A furnace chamber at 1700 °C opens on a vertical plane through its axis: one half is fixed and the other swings on a side hinge. Each half needs an insulating floor. Make both alike, 60 a year.

A ceramic tube of 60 mm runs through the middle, and the chamber travels along it without touching. Heights are from the lining's underside:
- Outer insulation surrounds the floor with a 200 mm bore.
- A hot wall, 200 mm outside and 150 mm inside, stands on it at 80 mm.
- A thin steel casing with a 100 mm opening lies directly beneath.
- The outer steel cap, with an 88 mm opening, lies from 10 to 12 mm below. Cooling air flows between casing and cap.

No straight line of sight may lead down through the joint, and the floors must not carry the door.

At 1700 °C, and with a face that has to be cut to shape, alumina fibre board of the 1800 °C grade is the choice. It mills dry and needs no mould.

Each piece is half of a ring, 200 mm outside and 80 mm high. The throat is 66 mm, which leaves 3 mm round the tube.

A flat joint would let heat shine straight down through the floor. So on one side of the axis the upper half reaches 6 mm over the joint, and on the other side a rebate 7 mm deep receives the opposite piece's lap. Turned half round, the same piece fits both halves. The lap has 1 mm of play in depth, above and below, so it never bears the door's weight. Its round outer end enters the 200 mm bore of the opposite half's outer insulation. On that same circle it would have no play, and the least sideways error would make it rub there as the door shuts. So that end of the lap is cut back by 1 mm, to a radius of 99 mm.

A spigot of 82 mm goes down 12 mm, through the casing to the cap's outer face. It shields the cap from the hot tube and keeps cooling air off the tube. It clears the cap's opening by 3 mm all round.

The model, in FreeCAD:

```python
"""Hot floor. Its spigot screens the bottom cap from the tube, and the tube from the cooling air."""

import FreeCAD as App
import Part
from FreeCAD import Vector

STANDOFF_H = 10
CAP_T = 2
LINING_Z = CAP_T + STANDOFF_H
HOT_D = 200
THROAT_D = 66
THROAT_COLLAR_D = 82
HOT_END_T = 80
TONGUE_H = 6
LAP_H = HOT_END_T / 2  # the two floor pieces overlap at the seam in the upper half of their thickness
LAP_PLAY = 1  # in front of the lap, above it, below it and at its round outer end, so that the door hangs on its hinges alone


def block(x0, x1, y0, y1, z0, z1):
    corner = Vector(min(x0, x1), min(y0, y1), min(z0, z1))
    return Part.makeBox(abs(x1 - x0), abs(y1 - y0), abs(z1 - z0), corner)


def half_ring(outside, inside, height):
    base = Vector(0, 0, min(0, height))
    half = Part.makeCylinder(outside / 2, abs(height), base, Vector(0, 0, 1), 180)
    return half.cut(Part.makeCylinder(inside / 2, abs(height), base))


def lapped_plan():
    disc = Part.Face(Part.Wire(Part.makeCircle(HOT_D / 2)))
    throat = Part.Face(Part.Wire(Part.makeCircle(THROAT_D / 2)))
    points = [(-HOT_D, 0), (-HOT_D, -HOT_D), (HOT_D, -HOT_D), (HOT_D, -TONGUE_H), (0, -TONGUE_H), (0, 0), (-HOT_D, 0)]
    beyond = Part.Face(Part.makePolygon([Vector(x, y, 0) for x, y in points]))
    return disc.cut(throat).cut(beyond).Faces[0]


def lap_foot(side):
    """The inside corner of the rebate under the lap (side 1), or of the one that takes the other half's lap (-1)."""
    return (0, LAP_H + LAP_PLAY) if side > 0 else (TONGUE_H + LAP_PLAY, LAP_H)


def lap_relief():
    """The inside corner of the step on the lap's top."""
    return 0, HOT_END_T - LAP_PLAY


def lapped_half_ring():
    """Its upper half reaches over the seam on one side, and makes room for the other half's lap on the other."""
    ring = lapped_plan().extrude(Vector(0, 0, HOT_END_T))
    for side, corner, end in ((-1, lap_foot(-1), HOT_END_T), (1, lap_foot(1), 0), (1, lap_relief(), HOT_END_T)):
        y, z = corner
        ring = ring.cut(block(0, side * HOT_D, -HOT_D, y, z, end))
    # the lap's round end keeps clear of the bore in the other half's outer insulation
    past_lap = block(0, HOT_D, -HOT_D, 0, 0, HOT_END_T).cut(Part.makeCylinder(HOT_D / 2 - LAP_PLAY, HOT_END_T))
    return ring.cut(past_lap)


floor = lapped_half_ring().fuse(half_ring(THROAT_COLLAR_D, THROAT_D, -LINING_Z))

result = floor.removeSplitter()
Part.show(result)
```
